Eight pistons in this block draw liquid into eight disposable tips. Heights are in mm from the lower edge of its casing.
- Row: eight channels at 9 pitch.
- Pistons: 7.8 diameter in 8.0 bores, each with a greased O-ring of 1.2 cord. The ring's centre runs from height 3 to 33.3, and the piston guides from 1.3 below it to 1.8 above. A nose up to 2.8 thick reaches 17 below the ring. Pistons enter from above.
- Tips: push onto standard cones, 6.8 at the end, widening 0.07 per mm for 13, below height 0.
- Casing: supports the block only beyond 37.2 from the middle, with 42.4 to its end walls. Up to height 1.8, its floor surrounds the row in a round-ended slot 10.6 wide and 73.6 long, whose front is cut away to 8.2 from the middle.
- Moving parts pass 5.9 in front and behind, but 4.7 in front between 35.2 and 36.9 left of the middle; others come down from above to height 36.2. A plate with an 8.0 hole round each cone comes up from below to height 0.
- Load: 60 N upward over eight tips.
- Wiped with ethanol. 3,000 a year.

Seals and tips both depend on the channels being parallel, so all eight are one piece. It is moulded in PVDF, which tolerates ethanol, on drafted cores that leave stock. The bores are then drilled and reamed in one set-up, because a drafted bore would change the ring's squeeze along the stroke.

The 8 mm bore is parallel from height 1.6 to 35.2, so the ring and both piston guides never leave it. Above that, a 15° lead-in opens to 8.5 mm to let the O-rings in. Neighbouring bores are 1 mm apart, and the barrels, 11 mm outside at the top and 10.4 mm at the foot, merge into one row.

A fin 2.6 mm thick and 24 mm deep runs the length of the row and out to 42 mm at each end, where the casing holds it. Tip loading bends the block by about 650 N·mm, which gives under 3 MPa.

Each cone has a passage 3.2 mm wide at its end, enough for the piston's nose.

The model, in build123d:

```python
"""Cylinder block."""

from math import radians, tan
from build123d import *

CHANNELS, PITCH = 8, 9
BORE = 8
PILOT_D = 7.8
CHANNEL_X = [(i - (CHANNELS - 1) / 2) * PITCH for i in range(CHANNELS)]
DRAFT = 0.5
BLOCK_D, BLOCK_TOP, BORE_END, BORE_FLOOR = 11, 36.1, 1.6, 1.1  # both lands of a piston stay in the parallel bore
MOUTH_D, MOUTH_ANGLE = 8.5, 15
FIN_X, FIN_Y, FIN_END = 42, 1.3, 12
CONE_D = 6.8
CONE_L = 13
TAPER = 0.07
CUT = Mode.SUBTRACT
ON_BASE = (Align.CENTER, Align.CENTER, Align.MIN)


def outline(*corners, plane=Plane.XZ):
    """A sketch through corners (u, v) or (u, v, radius)."""
    with BuildSketch(plane) as sketch:
        with BuildLine():
            Polyline([c[:2] for c in corners], close=True)
        make_face()
        for u, v, radius in (c for c in corners if len(c) == 3):
            fillet(sketch.vertices().sort_by_distance((u, v))[0], radius)
    return sketch.sketch


def drafted(sketch, start, *ends, axis=Axis.Y, angle=DRAFT, blend=0, mode=Mode.ADD):
    """Extrudes a sketch along the axis from start to each end, narrowing by the draft; blend rounds the far edges."""
    for face in sketch.faces():
        solids = []
        for end in ends:
            root = Plane(axis.direction * start, z_dir=axis.direction * (end - start))
            solid = Solid.extrude(face.translate(root.origin), axis.direction * (end - start))
            if angle:
                solid = solid.draft(solid.faces().sort_by(axis)[1:-1], root, angle)
            if blend:
                solid = solid.fillet(blend, solid.faces().sort_by(Axis(root.origin, root.z_dir))[-1].edges())
            solids.append(solid)
        add(Part() + solids, mode=mode)


def bore_core():
    """One channel as moulded, with a lead-in for the O-ring and stock for the reamer."""
    cored, mouth = PILOT_D / 2 - 0.05, MOUTH_D / 2
    with BuildPart() as core:
        revolve(outline((0, -CONE_L), (1.6, -CONE_L), (1.9, BORE_FLOOR), (cored - 0.35, BORE_FLOOR),
                        (cored, BLOCK_TOP - (mouth - cored) / tan(radians(MOUTH_ANGLE))), (mouth, BLOCK_TOP), (0, BLOCK_TOP)).faces())
    return core.part


reamed = True

slope, root = tan(radians(DRAFT)), 0.1
with BuildPart() as part:
    with Locations([(x, 0, root) for x in CHANNEL_X]):
        Cone(BLOCK_D / 2 - BLOCK_TOP * slope, BLOCK_D / 2, BLOCK_TOP - root, align=ON_BASE)
    fins = outline((-FIN_X, -FIN_Y), (FIN_X, -FIN_Y), (FIN_X, FIN_Y), (-FIN_X, FIN_Y), plane=Plane.XY)
    drafted(fins, BLOCK_TOP, FIN_END, axis=Axis.Z)
    with Locations([(x, 0, -CONE_L) for x in CHANNEL_X]):
        Cone(CONE_D / 2, (CONE_D + TAPER * (CONE_L + root)) / 2, CONE_L + root, align=ON_BASE)
    fillet(part.edges().group_by(Axis.Z)[0], 0.3)
    with Locations([(x, 0) for x in CHANNEL_X]):
        add(bore_core(), mode=CUT)
        for d, z in ((PILOT_D, BORE_FLOOR), (BORE, BORE_END)) if reamed else ():
            with Locations((0, 0, z)):
                Cylinder(d / 2, BLOCK_TOP, align=ON_BASE, mode=CUT)

result = part.part
```
